Thick workpieces on a router table are clamped at its long edges. This piece forms one edge and holds the clamps. x is measured from the machine's middle, y from the bed's front, z from the supports' top.

- Free strip: x 1022 to 1100, y 0 to 3650.
- It rests on a side tube and on a ledge. The tube has M6 threads at x 1035, y 25 to 3625 every 300. The ledge has them at x 1087, y 145 to 3505 every 240.
- The table beside it is skimmed at z 20. The cutter must pass 2 mm above this piece.
- Clamps use M8 bolts and DIN 508 nuts for 10 mm slots, 15 mm square, pulling 3 kN each. They should fit at several distances from the work.
- The shop cannot mill anything longer than 3 m.
- 200 a year.

T-slots over 3650 mm are beyond the shop's mill, so the slots have to come with the section. An aluminium 6063 extrusion gives them for the price of a die, and 730 m a year justifies one.

The section is 77.6 x 18 mm, with 0.4 mm of play in its strip and its top 2 mm under the skimmed table. Three slots at 26 mm pitch give three clamp positions. Each has a 10 mm mouth over a chamber 17 mm wide and 7 mm high.

Floor and lips are 5.5 mm thick. A 3 kN pull puts 1.5 kN on each lip. Even at the lip's edge, 3.5 mm out, that gives 1500 x 3.5 / 75.6 = 69 MPa over the nut's 15 mm. The two outermost walls are only 4.3 mm thick and bend with their lips. The middle of the nut's bearing lies 4.4 mm from the middle of such a wall: 1500 x 4.4 / 46.2 = 143 MPa, and with 23 MPa of tension 166 MPa, if 15 mm of wall take it all. 6063 yields at 170 MPa in temper T6 but at 110 MPa in T5, so the profile must be ordered in T6.

The outer slots lie over both thread rows. Countersunk M6 screws sit in their floors, below the nuts' path. A 14 mm opening in the lips lets each screw in; clamps stand clear of it.

The part in build123d (millimetres):

```python
"""Edge profile. Its origin, in the middle of its underside, lies at x 1061, y 1825, z 0 in the machine."""

from build123d import *

REAR = (0, 1, 0)
UP = (0, 0, 1)
ADD, CUT = Mode.ADD, Mode.SUBTRACT
ON_BASE = (Align.CENTER, Align.CENTER, Align.MIN)
HANGING = (Align.CENTER, Align.CENTER, Align.MAX)


def row(first, pitch, count):
    return [first + k * pitch for k in range(count)]


def centred(pitch, count):
    return row(-pitch * (count - 1) / 2, pitch, count)


CLEAR = {3: 3.4, 4: 4.5, 5: 5.5, 6: 6.6, 8: 9, 12: 13.5, 16: 17.5}
SUNK_HEAD = 2.24
BED_L = 3650
TABLE_W, TABLE_T, PLATE_W = 2200, 20, 2044
SKIM = 2
LOW_T = TABLE_T - SKIM
STRIP_PLAY = 0.4
SLOT_MOUTH, SLOT_W, SLOT_LIP, SLOT_FLOOR, SLOT_ACCESS = 10, 17, 5.5, 5.5, 14  # mouth and chamber of DIN 650 size 10, for DIN 508 nuts and DIN 787 bolts M8
EDGE_W, EDGE_SLOTS = (TABLE_W - PLATE_W) / 2, centred(26, 3)
EDGE_SCREW_Y, LEDGE_SCREW_Y = centred(300, 13), centred(240, 15)  # the inner slot is screwed to the side beam, the outer one to a ledge
EDGE_HOLES = [(EDGE_SLOTS[0], y) for y in EDGE_SCREW_Y] + [(EDGE_SLOTS[-1], y) for y in LEDGE_SCREW_Y]


def frame(origin, z, x=None):
    return Plane(origin=origin, z_dir=z, x_dir=x).location


def facing(way, points):
    return [frame(p, way) for p in points]


def level(points, z):
    return [(x, y, z) for x, y in points]


def disc(d, z0, z1, mode=ADD):
    with Locations((0, 0, z0)):
        Cylinder(d / 2, z1 - z0, align=ON_BASE, mode=mode)


def holes(points, way, d, depth, lead_in=0):
    with Locations(*facing(way, points)):
        disc(d, -depth, 0, CUT)
        if lead_in:
            Cone(d / 2, d / 2 + lead_in, lead_in, align=HANGING, mode=CUT)


def countersunk(points, way, m, depth):
    holes(points, way, CLEAR[m], depth, (SUNK_HEAD * m - CLEAR[m]) / 2)


def along_y(section, y0, y1, mode=ADD):
    """Extrudes a section that is drawn in x and z."""
    extrude(Plane.XZ.offset(-y0) * section, y1 - y0, dir=REAR, mode=mode)


def slotted_section(width, slots):
    with BuildSketch() as section:
        Rectangle(width, LOW_T, align=(Align.CENTER, Align.MIN))
        with Locations(*[(x, SLOT_FLOOR) for x in slots]):
            Rectangle(SLOT_W, LOW_T - SLOT_FLOOR - SLOT_LIP, align=(Align.CENTER, Align.MIN), mode=CUT)
            Rectangle(SLOT_MOUTH, LOW_T, align=(Align.CENTER, Align.MIN), mode=CUT)
        fillet(section.vertices(), 0.6)
    return section.sketch


def slot_screw_holes(points):
    holes(level(points, LOW_T), UP, SLOT_ACCESS, SLOT_LIP)
    countersunk(level(points, SLOT_FLOOR), UP, 6, SLOT_FLOOR)


with BuildPart() as profile:
    along_y(slotted_section(EDGE_W - STRIP_PLAY, EDGE_SLOTS), -BED_L / 2, BED_L / 2)
    slot_screw_holes(EDGE_HOLES)

result = profile.part
```
